- Holds the still end of a soft silicone air bellows in front of a removable dust bin.
- Datum: the middle of the air passage, at the bin's front wall. Distances forward lead away from the bin.
- The bellows has a groove 1.8 mm wide, from 0.6 to 2.4 mm forward. Its floor measures 68.4 x 20.6 mm, and it must sit tight.
- The chassis floor is 14.1 mm below, and the upper shell comes down to 14.1 mm above.
- The chassis has an upright wall, 0.3 to 2.3 mm forward, with a gap 39.2 mm to each side of the middle. In front of it are slots, open at the top, that reach 42.7 mm to each side and 4.25 mm forward.
- The bellows pushes and pulls with about 4 N as the brush floats. The bin slides past at each emptying.
- It drops in from above, by hand. Dusty air.
- 50,000 a year.

The load is only 4 N, so plain ABS is enough, and a flat moulded plate without slides does the job.

The plate is 1.8 mm thick, as wide as the bellows' groove, and stays 0.6 mm clear of the bin. Its opening is 68.1 x 20.3 mm, 0.15 mm a side smaller than the groove's floor, so the silicone is squeezed and seals.

It is 77 mm wide and fills the gap in the chassis wall. An ear at each end is set forward by the plate's own thickness and reaches 42.5 mm from the middle. The ears stand in the slots in front of the wall, which stops them in both directions. From foot to top it measures 28.1 mm, 0.1 mm less than the space under the upper shell. The shell therefore holds it down, and it needs no fastener.

The model, in CadQuery:

```python
"""Bellows frame. Its ears stand in slots of the chassis, and the upper shell holds it down.

The origin is in the middle of the air passage, 13.5 in front of the bin's front wall; y points up, and z toward the bin.
FLOOR_Z and WELL_SPLIT_Z are heights over the ground."""

import cadquery as cq

FLOOR_Z = 19.0  # upper face of the chassis floor
FRAME_PIVOT = (-44.0, 24.0)
THROAT_W = 62.0
THROAT_H = 14.0
THROAT_Y = 33.5
MOUNT_X, MOUNT_EAR_X, MOUNT_Y, MOUNT_T = 38.5, 42.5, 44.6, 1.8  # the bellows frame
WELL_SPLIT_Z = 47.0


def rounded_block(x0, x1, y0, y1, z0, z1, radius):
    return (
        cq.Workplane("XY", origin=(x0, y0, z0))
        .box(x1 - x0, y1 - y0, z1 - z0, centered=False)
        .edges("|Z")
        .fillet(radius)
    )


THROAT_OUT = (THROAT_W + 4, THROAT_H + 4.2)
MOUNT_Z = (MOUNT_Y - THROAT_Y, MOUNT_Y + MOUNT_T - THROAT_Y)


def round_throat(more):
    x, y = THROAT_OUT[0] / 2 + more, THROAT_OUT[1] / 2 + more
    return rounded_block(-x, x, -y, y, *MOUNT_Z, max(more, 0) + 0.5)


foot, top = [z - FRAME_PIVOT[1] - THROAT_OUT[1] / 2 for z in (FLOOR_Z, WELL_SPLIT_Z + 0.1)]
ear = rounded_block(MOUNT_X - 2.2, MOUNT_EAR_X, foot, top, MOUNT_Z[0] - MOUNT_T, MOUNT_Z[0], 1)
frame = (
    rounded_block(-MOUNT_X, MOUNT_X, foot, top, *MOUNT_Z, 1)
    .union(ear)
    .union(ear.mirror("YZ"))
    .cut(round_throat(1.05))
)

result = frame
```
